A spinning LED ring on a toy is driven through this wheel. The worm is brass, two-start and right-handed, of module 0.5 and 3.0 mm pitch diameter with an 18.4° lead; its axis crosses 9.0 mm from the axle. Taking the plane of the worm's axis as zero along the axle, a 1.0 mm cross pin at +1.7 stands 2.0 mm out of one side of the 3.0 mm steel axle. A pawl at -1.7 to -3.1 must let the wheel pass one way and stop it the other way in two positions 90° apart, by pushing at 4.8 mm radius with up to 27 N. The housing leaves a radius of 8.6 mm, from -4.0 to +2.8. It runs greased at 600 rpm with 2.2 mN m. The moulder has no unscrewing tools. 60,000 are wanted yearly.

The centre distance fixes 30 teeth. Acetal runs well on greased brass and can be moulded with the stops in one piece. Teeth that followed the worm's lead would have to be unscrewed. So they are true involutes only in the middle plane, where the mould parts, and fall away toward each face. That leaves a short contact, which is enough for 2.2 / 7.5 = 0.3 N at the teeth.

Two stop pins stand 2.5 mm out of one face, 2.0 wide. Behind its round nose each is drawn out by 25° into a lug, so it is longest in the direction of the pawl's push.

The 2.95 mm bore presses on the axle. A dog 4.0 wide on the other side has a slot for the cross pin, which carries the torque. As the pin stands out on one side only, the wheel can't go on half a turn wrong.

The part in FreeCAD (millimetres):

```python
"""Worm wheel."""

import math

import FreeCAD as App
import Part
from FreeCAD import Vector

DRAFT = 0.75
MODULE, TEETH, STARTS, PRESSURE, TOOTH_T, FACE, TIP_BEVEL = 0.5, 30, 2, 20, 0.66, 1.6, 0.7
WORM_PITCH_D = 3.0
PITCH = math.pi * MODULE
LEAD = STARTS * PITCH
DRIVE_X = 15.7
WHEEL_HUB_D, WHEEL_HUB_X0, WHEEL_HUB_X1, WHEEL_PRESS = 5.0, 13.4, 18.1, 0.05
DOG_PIN_X, DOG_R, DOG_W = 17.4, 3.7, 4.0  # the pin stands out on one side only, so the wheel goes on one way
SPRING_PIN_D = 1.01
STOP_CIRCLE_R, STOP_D, STOP_L, STOP_ANGLES = 4.8, 2.0, 2.5, (180, 270)  # parks upright and level
STOP_TRAIL = 25  # degrees by which each stop pin is drawn out behind its round nose
SLEEVE_D = 3.0

ORIGIN, X_AXIS, Z_AXIS = Vector(0, 0, 0), Vector(1, 0, 0), Vector(0, 0, 1)


def block(x0, x1, y0, y1, z0, z1, draft=0):
    """A block that has its sizes at z0 and narrows by the draft toward z1."""
    inset = (z1 - z0) * math.tan(math.radians(draft))
    # A wedge narrows along y, so it is made lying down and then stood up
    wedge = Part.makeWedge(x0, z0, -y1, -y1 + inset, x0 + inset, x1, z1, -y0, -y0 - inset, x1 - inset)
    return wedge.rotated(ORIGIN, X_AXIS, 90)


def turned(*points):
    """A round body about z, from the radii and heights of its outline."""
    outline = [(0, points[0][1]), *points, (0, points[-1][1]), (0, points[0][1])]
    # Drawn toward +y, so the seam falls where the dog and its slot are
    face = Part.Face(Part.makePolygon([Vector(0, r, z) for r, z in outline]))
    return face.revolve(ORIGIN, Z_AXIS, 360)


def tooth_flank(reach):
    """Radius and half angle of an involute tooth, from the base circle over that share of the way to the tip."""
    pitch_r = MODULE * TEETH / 2
    base_r, tip_r = pitch_r * math.cos(math.radians(PRESSURE)), pitch_r + MODULE
    involute = lambda r: math.tan(math.acos(base_r / r)) - math.acos(base_r / r)
    radii = [base_r + (tip_r - base_r) * reach * share for share in (0, 0.15, 0.4, 0.7, 1)]
    return [(r, TOOTH_T / 2 / pitch_r + involute(pitch_r) - involute(r)) for r in radii]


def spline(points):
    """An edge that runs smoothly through the points."""
    curve = Part.BSplineCurve()
    curve.interpolate(points)
    return curve.toShape()


def stop_pin(angle):
    """A stop pin below the wheel, with its round nose at the angle."""
    def at(r, a):
        return Vector(r * math.cos(math.radians(a)), r * math.sin(math.radians(a)), -FACE / 2)

    def along(a):
        return Vector(-math.sin(math.radians(a)), math.cos(math.radians(a)), 0) * (STOP_D / 2)

    tail, middle = angle - STOP_TRAIL, angle - STOP_TRAIL / 2
    inner, outer = STOP_CIRCLE_R - STOP_D / 2, STOP_CIRCLE_R + STOP_D / 2
    arcs = [
        Part.Arc(at(outer, tail), at(outer, middle), at(outer, angle)),
        Part.Arc(at(outer, angle), at(STOP_CIRCLE_R, angle) + along(angle), at(inner, angle)),
        Part.Arc(at(inner, angle), at(inner, middle), at(inner, tail)),
        Part.Arc(at(inner, tail), at(STOP_CIRCLE_R, tail) - along(tail), at(outer, tail)),
    ]
    return Part.Face(Part.Wire([arc.toShape() for arc in arcs])).extrude(Vector(0, 0, -STOP_L))


def make_worm_wheel():
    """The teeth are involute in the middle plane. Toward each face one flank falls away with the worm's lead and the other with the draft, so the mould opens straight."""
    root_r = MODULE * (TEETH / 2 - 1.25)
    lead, draft = (slope * FACE / (MODULE * TEETH) for slope in (LEAD / (math.pi * WORM_PITCH_D), math.tan(math.radians(DRAFT))))  # radians, from the middle to a face
    z0, z1, pin, bore = WHEEL_HUB_X0 - DRIVE_X, WHEEL_HUB_X1 - DRIVE_X, DOG_PIN_X - DRIVE_X, (SLEEVE_D - WHEEL_PRESS) / 2

    sections = []
    for side, reach, reliefs in ((-1, TIP_BEVEL, (lead, draft)), (0, 1, (0, 0)), (1, TIP_BEVEL, (draft, lead))):
        z = side * FACE / 2
        left, right = (
            [Vector(hand * r * math.sin(a - relief), r * math.cos(a - relief), z) for r, a in tooth_flank(reach)]
            for hand, relief in zip((-1, 1), reliefs)
        )
        foot = [right[0], Vector(right[0].x, root_r - 0.1, z), Vector(left[0].x, root_r - 0.1, z), left[0]]
        sections.append(Part.Wire([
            spline(left),
            Part.makeLine(left[-1], right[-1]),
            spline(right[::-1]),
            *[Part.makeLine(a, b) for a, b in zip(foot, foot[1:])],
        ]))
    tooth = Part.makeLoft(sections, True, True)

    # Turned so that the seam lies under a tooth
    wheel = Part.makeCylinder(root_r, FACE, Vector(0, 0, -FACE / 2)).rotated(ORIGIN, Z_AXIS, 90)
    teeth = [tooth.rotated(ORIGIN, Z_AXIS, i * 360 / TEETH) for i in range(TEETH)]
    hub = turned((WHEEL_HUB_D / 2 - 0.04, z0), (WHEEL_HUB_D / 2, -FACE / 2), (WHEEL_HUB_D / 2, FACE / 2), (WHEEL_HUB_D / 2 - 0.04, z1))
    dog = block(-DOG_W / 2, DOG_W / 2, 0, DOG_R, FACE / 2, z1, draft=1)
    stops = [stop_pin(angle) for angle in STOP_ANGLES]
    wheel = wheel.multiFuse(teeth + [hub, dog] + stops).removeSplitter()
    wheel = wheel.cut(turned((bore, z0), (bore, z1 - 0.3), (bore + 0.3, z1)))
    # Slot that seats on the cross pin
    wheel = wheel.cut(block(-SPRING_PIN_D / 2, SPRING_PIN_D / 2, 0, DOG_R + 1, pin - SPRING_PIN_D / 2, z1))
    return wheel.removeSplitter()


result = make_worm_wheel()
Part.show(result)
```
